Each cuff of our hand trainer hangs on one cross pin, and staff take the cuff off to wash it. There are nine cuffs on a device, so 900 pins a year.

The cuff has two nylon lugs, 8.4 mm apart and 14 mm over their outer faces, with 2.2 mm holes or slots. Between them sits a metal driver, 7 or 8 mm wide, with a hole or slot of 2.1 mm. In some places the pin slides along that slot as the finger bends.

The pin may be no longer than 20 mm, or it meets the next finger. In use it carries up to 20 N across the finger. With a stiff hand a strap can pull 100 N through it. It meets water, soap and disinfectant. It must come out with simple hand tools and go back in many times.

The pin has to come out often and can't rely on a press fit in nylon. So it is a plain 2 mm pin with a clip at each end, and either clip frees it.

The grooves are cut to 1.5 mm diameter and 0.45 mm wide, for a standard 0.4 mm clip. They start 0.1 mm outside the lugs. With 1.2 mm of metal beyond each groove, the pin is 17.5 mm long and stays within the 20 mm.

At 100 N each lug takes 50 N, about 3.6 mm from where the driver's load acts on that half. That is 180 N mm, or 230 MPa in a 2 mm pin. Bright-drawn 303 bar stands this, and at 20 N the stress is below 50 MPa. The drawn surface also slides well in the slot, so the diameter isn't turned.

Each pin is parted from the bar. Its ends are faced, chamfered and grooved close to the collet, as so thin a bar would bend further out.

The model, in build123d:

```python
"""Cuff pin."""

from build123d import *

END_PLAY = 0.1
CLIPS = {"Horn pin": (6, 2.3, 0.6, 1.94), "Cuff pin": (4, 1.5, 0.4, 1.28)}  # DIN 6799: outside, groove, thickness, mouth
CUFF_PIN_D = 2
CUFF_PIN_L = 14


def turned(*half_section):
    """A round piece about Z, from its (radius, z) corners."""
    with BuildPart() as part:
        with BuildSketch(Plane.XZ):
            with BuildLine():
                Polyline(*half_section, close=True)
            make_face()
        revolve(axis=Axis.Z)
    return part.part


def clip_end(name, d, face):
    """A pin's lower end, with the groove for a clip under that face."""
    _, groove, clip_t, _ = CLIPS[name]
    r, start = d / 2, face - END_PLAY
    end = start - clip_t - 0.05
    return [(0, end - 1.2), (r - 0.3, end - 1.2), (r, end - 0.9), (r, end), (groove / 2, end), (groove / 2, start), (r, start)]


def cuff_pin_section():
    """Bright bar, with a clip at each end."""
    half = clip_end("Cuff pin", CUFF_PIN_D, -CUFF_PIN_L / 2)
    return half + [(r, -z) for r, z in half[::-1]]


result = turned(*cuff_pin_section())
```
